We need 200,000 caps a year for the side of a rolling pet toy. A finger presses the cap with 3.5 N to work a switch inside, and a 50 N thumb must do no damage. Lamps behind it should show through a power sign.

All positions are along the axle from the ball's centre. The toy's frame has a 20.5 mm pocket with its floor at 20 mm and four windows through it, 4.3 mm wide, radius 8.45 to 10.25, at 50, 120, 240 and 310 degrees from the tail. The inner face behind them is at 18.8 mm (first and last) and 18.9 mm. Beyond it the drum's end turns, at 16.7 mm.

On the axis a clear 3.1 mm plunger, which alone brings the lamps' light out, ends at 20.9 mm and must be pushed in by 0.8 mm. The drum's journal round it turns; its end at 21 mm is flat from radius 1.8 to 3.8. At rest the cap lies flush with an ellipsoid: half axes 30.5 tailward, 23.6 axial, 25.7 across, centred 1.8 mm tailward.

The whole cap is the button, so it has to slide and still stay captive. Four hooks through the windows hold it flush, with 0.03 mm of play, and leave it free to move inward. The skirt ends at 20.8 mm, which gives the 0.8 mm stroke.

A 2.6 mm pin on the axis meets the plunger. Round it a ring, 7.2 mm outside and 0.8 mm wide, stands 0.8 mm off the journal's flat end. A hard thumb lands there: 50 N on 16 mm² is about 3 MPa, so the rim need not carry it all.

Injection moulded polypropylene suits the snap hooks and, lightly tinted, lets the light through. The wall is 1.35 mm, but thins to about 0.75 mm at the rim by the hooks at 120 and 240 degrees. The power sign is sunk 0.35 mm, leaving 1.0 mm under most of it. The light enters at the pin, where the sign's bar has 2.3 mm under it, and reaches the sign's ring only scattered; a first moulding over lit lamps must show whether that is bright enough.

The model, in build123d:

```python
"""Button cap."""

import math
from build123d import *

DRAFT = 0.6
JOURNAL_END = 21
RIB = 0.8
PLUNGER_END = 20.9
STROKE = 0.8  # of the button, to its stop on the journal
HOOK_WIDTH = 4
SKIN_LONG, SKIN_WIDE, SKIN_R, SKIN_SHIFT = 30.5, 25.7, 23.6, 1.8
CHEEK_INSIDE, CHEEK_FLOOR = 18.8, 20
SLIDE_ANGLE = 135
CAP_R = 10.1
RELIEF = 0.35
BUTTON_WALL = 1.35
CAP_HOOK_ANGLES = (50, 120, 240, 310)  # from the tail; uneven, so that they clock the cap
CAP_HOOK_THICK, CAP_BARB, CAP_BARB_LAND, CAP_HOOK_TIP, HOOK_SLOT = 0.75, 0.5, 18.45, 17.9, 1
PUSH_PIN_D = 2.6
STOP_RING_D = 7.2
SIGN_R, SIGN_LINE, SIGN_BAR = 5.2, 1.1, (-5, 3.2)
LOW = (Align.CENTER, Align.CENTER, Align.MIN)
SLOPE = math.tan(math.radians(DRAFT))


def polar(r, degrees):
    return r * math.cos(math.radians(degrees)), r * math.sin(math.radians(degrees))


def skin(inset=0.0):
    """The ellipsoid that the cap lies flush with, or one inset from it."""
    with BuildPart() as ball:
        Sphere(1, rotation=(90, 0, 180))
    return Pos(SKIN_SHIFT, 0, 0) * scale(ball.part, (SKIN_LONG - inset, SKIN_WIDE - inset, SKIN_R - inset), about=(0, 0, 0), mode=Mode.PRIVATE)


def cheek_inside(x, y):
    along = polar(1, SLIDE_ANGLE)
    return CHEEK_INSIDE + SLOPE * (x * along[0] + abs(y) * along[1])


def hook_fields(inner_r, outer_r, width):
    """Patches of a ring, at the caps' hooks."""
    with BuildSketch() as fields:
        for angle in CAP_HOOK_ANGLES:
            with Locations(Rot(0, 0, angle) * Pos(CAP_R, 0)):
                Rectangle(CAP_R, width)
        Circle(outer_r, mode=Mode.INTERSECT)
        Circle(inner_r, mode=Mode.SUBTRACT)
    return fields.sketch


def cap(skirt_end, wall, relief, play):
    """A cap flush with the toy's frame: dome, skirt and four snap hooks, with play behind their barbs. relief is sunk into its face."""
    with BuildPart() as engraving:
        with BuildSketch(Plane.XY.offset(CHEEK_FLOOR)):
            add(relief)
        extrude(amount=SKIN_R)
        add(skin(RELIEF), mode=Mode.SUBTRACT)
    with BuildPart() as hollow:
        with BuildSketch(Plane.XY.offset(CAP_HOOK_TIP - 1)):
            Circle(CAP_R - CAP_HOOK_THICK)
            add(hook_fields(CAP_R - 2, CAP_R + 1, HOOK_WIDTH + 2 * HOOK_SLOT) - hook_fields(CAP_R - 3, CAP_R + 2, HOOK_WIDTH))
        extrude(amount=SKIN_R)
        add(skin(wall), mode=Mode.INTERSECT)
    with BuildPart() as piece:
        with Locations((0, 0, skirt_end)):
            Cylinder(CAP_R, SKIN_R, align=LOW)
        add(skin(), mode=Mode.INTERSECT)
        for angle in CAP_HOOK_ANGLES:
            add(cap_hook(angle, skirt_end, play))
        add([hollow.part, engraving.part], mode=Mode.SUBTRACT)
    return piece.part


def cap_hook(angle, root, play):
    catch = cheek_inside(*polar(CAP_R, angle)) - play
    inner, barb = CAP_R - CAP_HOOK_THICK, CAP_R + CAP_BARB
    with BuildPart() as hook:
        with BuildSketch(Plane.XZ):
            Polygon((inner, CAP_HOOK_TIP), (CAP_R - 0.05, CAP_HOOK_TIP), (barb, CAP_BARB_LAND), (barb, catch), (CAP_R, catch), (CAP_R, root), (inner, root), align=None)
        revolve(axis=Axis.Z)
        with Locations(Rot(0, 0, angle) * Pos(CAP_R, 0, 0)):
            Box(CAP_R, HOOK_WIDTH, SKIN_R, align=LOW, mode=Mode.INTERSECT)
    return hook.part


with BuildSketch() as sign:
    Circle(SIGN_R)
    Circle(SIGN_R - SIGN_LINE, mode=Mode.SUBTRACT)
    with Locations((-SIGN_R, 0)):
        Rectangle(SIGN_R, 2.6 * SIGN_LINE, mode=Mode.SUBTRACT)
    with Locations((sum(SIGN_BAR) / 2, 0)):
        SlotOverall(SIGN_BAR[1] - SIGN_BAR[0], SIGN_LINE)
with BuildPart() as piece:
    add(cap(CHEEK_FLOOR + STROKE, BUTTON_WALL, sign.sketch, 0.03))
    with Locations((0, 0, PLUNGER_END)):  # pushes the plunger
        Cylinder(PUSH_PIN_D / 2, 1.5, align=LOW)
    with BuildSketch(Plane.XY.offset(JOURNAL_END + STROKE)):  # lands on the journal's end, and takes a thumb's force off the rim
        Circle(STOP_RING_D / 2)
        Circle(STOP_RING_D / 2 - RIB, mode=Mode.SUBTRACT)
    extrude(amount=1)

result = piece.part
```
